The cover on a gear reducer's motor side clamps a thin flexible gear and holds a shaft bearing. Take the clamping face as zero, with the motor side positive. The gear's flange is 70 mm across and 2.2 mm thick, and lies on a bearing ring of the same diameter; both must be centred. Inside, the gear's diaphragm lies at -2 mm and turns down through a 1.2 mm bend into a 34 mm bore, which moves. The shaft's 32 × 7 mm bearing sits from -2.8 to 4.2 mm and brings 120 N sideways and up to 100 N toward the motor. A 30 × 4.5 mm lip seal ends flush at 9.5 mm. The customer uses pilots of 74 and 36 mm, a seat at 4 mm, and eight M3 screws on a 64 mm circle from 22.5 degrees. On that circle two M3 screws with 1.65 mm heads, at 0 and 180 degrees, stay below the seat. A 3 mm pin on a 63 mm circle at 90 degrees enters 1.3 mm. A 55 × 1.2 mm O-ring seals the flange. Keep it light; 3,000 a year.

The bearing reaches 2.8 mm below the clamping face, into the mouth of a gear that flexes. A conical hub follows it there and seats its whole width. The hub narrows to 33.4 mm, which leaves about 0.3 mm to the gear's bend at rest and a 0.7 mm wall at its end.

The cover is turned from 6061 bar for low weight, and anodised. Pilot and bearing seat are finished after that, in one chucking, so the shaft runs true to the gear and no layer narrows the fits.

A skirt 2 mm thick reaches down 5 mm, over the flange and 2.8 mm of the ring, and centres both. The plate is 4 mm thick. Counterbores of 2.3 mm sink the two screw heads by 0.65 mm and leave 1.7 mm under them, but 0.8 mm where their edge overlaps the O-ring's groove by 0.35 mm. A 0.8 mm web between bearing and seal takes the axial push. The O-ring's groove is 0.9 mm deep, a quarter less than the cord.

The fillet at the boss's foot is only 0.4 mm, which a 0.5 mm chamfer on the customer's 36 mm bore clears, so the customer's part reaches its seat at 4 mm. A 3 mm fillet would hold that part more than 2 mm off. The bore does need its chamfer: a sharp edge would ride even on the small fillet.

The model, in OpenSCAD:

```openscad
// Input cover. Origin on the face that clamps the flexspline.

$fn = 96;
TURNED_FN = 360;  // for the large diameters
EPS = 0.01;

EDGE = 0.3;
LEAD_IN = 0.5;
SMALL_EDGE = 0.2;
DRILL_POINT = 118;
M3_CLEAR = 3.5;
COUNTERBORE_D = 6;
SUPPORT_OD = 32;
SEAL_OD = 30;  // lip seal 20 x 30 x 4.5
SEAL_W = 4.5;
FLANGE_ORING_W = 1.2;
SQUEEZE = 0.25;
PIN_D = 3;  // ISO 2338; it stands in the bearing ring, and its end clocks flexspline and input cover
PIN_L = 16;
PIN_PCD = 63;
PIN_SEAT_DEPTH = 12.5;
PIN_PLAY = 0.1;  // in the holes that a pin only clocks
PIN_END_GAP = 0.5;
FLANGE_PCD = 64;
FLANGE_HOLES = 8;
COVER_SCREWS = 2;
FLANGE_ANGLES = [for (k = [0 : FLANGE_HOLES - 1]) (k + 0.5) * 360 / FLANGE_HOLES];
COVER_SCREW_ANGLES = [for (k = [0 : COVER_SCREWS - 1]) k * 360 / COVER_SCREWS];
FLANGE_GROOVE_ID = 55.5;
FLANGE_GROOVE_OD = 58.7;
FLANGE_GROOVE_DEPTH = (1 - SQUEEZE) * FLANGE_ORING_W;
COVER_D = 74;
COVER_RIM_H = 9;
BOSS_D = 36;
BOSS_H = 5.5;
BOSS_BLEND = 0.4;  // the blend clears a 0.5 chamfer on the customer's bore
COVER_COUNTERBORE = 2.3;
COVER_PLATE = 4;
WEB_ID = 26;  // shoulder between seal and bearing
WEB_T = 0.8;
HUB_END_D = 33.4;  // conical hub inside the flexspline's bend: it seats the bearing's whole width
HUB_H = 2.8;
HUB_ANGLE = 30;
HUB_D = HUB_END_D + 2 * HUB_H * tan(HUB_ANGLE);
SEAT_D = SUPPORT_OD + 0.005;  // H6: the bearing's outer ring slides in and lies on the shoulder
OUTER_D = 70;
PLUG_ANGLE = 90;
FLEX_FLANGE_T = 2.2;
PIN_POCKET = PIN_L - PIN_SEAT_DEPTH - FLEX_FLANGE_T + PIN_END_GAP;

skirt = COVER_PLATE - COVER_RIM_H;
top = COVER_PLATE + BOSS_H;
seal_floor = top - SEAL_W;
seat_floor = top - SEAL_W - WEB_T;


// Places its children at those angles on a circle of diameter d.
module bolt_circle(d, angles, z = 0) {
    for (a = angles)
        translate([d / 2 * cos(a), d / 2 * sin(a), z])
            children();
}

// A turned piece, from [diameter, height] corners.
module turned(corners) {
    rotate_extrude()
        polygon([for (c = corners) [c[0] / 2, c[1]]]);
}

// Cutter for a plain hole down from z = 0, with its edge broken.
module chamfered_hole(d, depth) {
    turned([
        [0, EPS], [d + 2 * (SMALL_EDGE + EPS), EPS],
        [d, -SMALL_EDGE], [d, -depth], [0, -depth]
    ]);
}

function point_length(d) = d / 2 / tan(DRILL_POINT / 2);

// Cutter for a drilled hole down from z = 0, with its edge broken and the drill's point.
module blind_hole(d, depth) {
    turned([
        [0, EPS], [d + 2 * (SMALL_EDGE + EPS), EPS],
        [d, -SMALL_EDGE], [d, -depth], [0, -depth - point_length(d)]
    ]);
}

module cover_body() {
    turned([
        [SEAL_OD, top - EDGE], [SEAL_OD + 2 * EDGE, top],
        [BOSS_D - 2 * EDGE, top], [BOSS_D, top - EDGE],
        // blend at the foot of the boss
        for (a = [0 : 7.5 : 90])
            [BOSS_D + 2 * BOSS_BLEND * (1 - cos(a)), COVER_PLATE + BOSS_BLEND * (1 - sin(a))],
        [COVER_D - 2 * EDGE, COVER_PLATE], [COVER_D, COVER_PLATE - EDGE],
        [COVER_D, skirt + EDGE], [COVER_D - 2 * EDGE, skirt],
        [OUTER_D + 2 * LEAD_IN, skirt], [OUTER_D, skirt + LEAD_IN],
        [OUTER_D, 0], [HUB_D, 0], [HUB_END_D, -HUB_H],
        [SEAT_D + 2 * EDGE, -HUB_H], [SEAT_D, -HUB_H + EDGE],
        [SEAT_D, seat_floor], [WEB_ID, seat_floor],
        [WEB_ID, seal_floor], [SEAL_OD, seal_floor]
    ], $fn = TURNED_FN);
}

module oring_groove() {
    translate([0, 0, -EPS])
        linear_extrude(FLANGE_GROOVE_DEPTH + EPS)
            difference() {
                circle(d = FLANGE_GROOVE_OD, $fn = TURNED_FN);
                circle(d = FLANGE_GROOVE_ID, $fn = TURNED_FN);
            }
}

difference() {
    cover_body();
    oring_groove();
    bolt_circle(FLANGE_PCD, FLANGE_ANGLES, COVER_PLATE)
        chamfered_hole(M3_CLEAR, COVER_PLATE + EPS);
    bolt_circle(FLANGE_PCD, COVER_SCREW_ANGLES, COVER_PLATE) {
        translate([0, 0, -COVER_PLATE - EPS])
            cylinder(d = M3_CLEAR, h = COVER_PLATE);
        chamfered_hole(COUNTERBORE_D, COVER_COUNTERBORE);
    }
    bolt_circle(PIN_PCD, [PLUG_ANGLE])
        rotate([180, 0, 0])
            blind_hole(PIN_D + PIN_PLAY, PIN_POCKET);
}
```
